At the lower end of a scissor lift's arm a roller runs in a channel, well outboard of the arm. The roller's 16 mm pin needs support between the two.
- Datum: the arm's outer face. The arm is 10 mm thick and ends in a 14 mm radius round the pin.
- The roller starts 19.5 mm out, is 16 mm wide and 29 mm in diameter, and must turn freely.
- The roller's load reaches 1.2 kN, upward or downward.
- The pin must neither turn nor tilt in its seat over years of use.
- 600 a year.

Held in the arm alone, the pin would stand out 27.5 mm to the middle of the roller. The 1.2 kN would then rock it in a seat only 10 mm long, with an edge pressure near 154 MPa, and a pin that rocks works loose. A boss welded to the arm makes the seat 29 mm long. The same sum then gives about 15 MPa.

The boss is a plain length of 22 mm S355 bar, sawn to 19 mm, which leaves 0.5 mm to the roller. The 22 mm diameter gives 3 mm of wall round the pin, and 3 mm of the arm's rounded end stays free all round for the fillet weld.

The 16 mm bore is drilled and reamed after welding, in one pass with the arm, so the pin presses into one straight hole. A tube bored beforehand would have to be lined up for welding and would still distort.

CAD program (build123d, mm):

```python
"""Roller boss. It lengthens the lower roller pin's seat right up to the roller."""

from build123d import *

Z = Vector(0, 0, 1)
RAIL_Y = 186
CHANNEL_W = 25
ARM_T = 10
OUTER_Y = 132
PIN_D = 16
LOW_ROLLER_Y = RAIL_Y - CHANNEL_W + 0.5
ROLLER_BOSS_D, ROLLER_BOSS_L = 22, LOW_ROLLER_Y - OUTER_Y - ARM_T - 0.5


def rod(d, start, way, length, mode=Mode.ADD):
    with Locations(Plane(start, z_dir=way)):
        Cylinder(d / 2, length, align=(Align.CENTER, Align.CENTER, Align.MIN), mode=mode)


with BuildPart() as boss:
    rod(ROLLER_BOSS_D, (0, 0, 0), Z, ROLLER_BOSS_L)
    Hole(PIN_D / 2)

result = boss.part
```
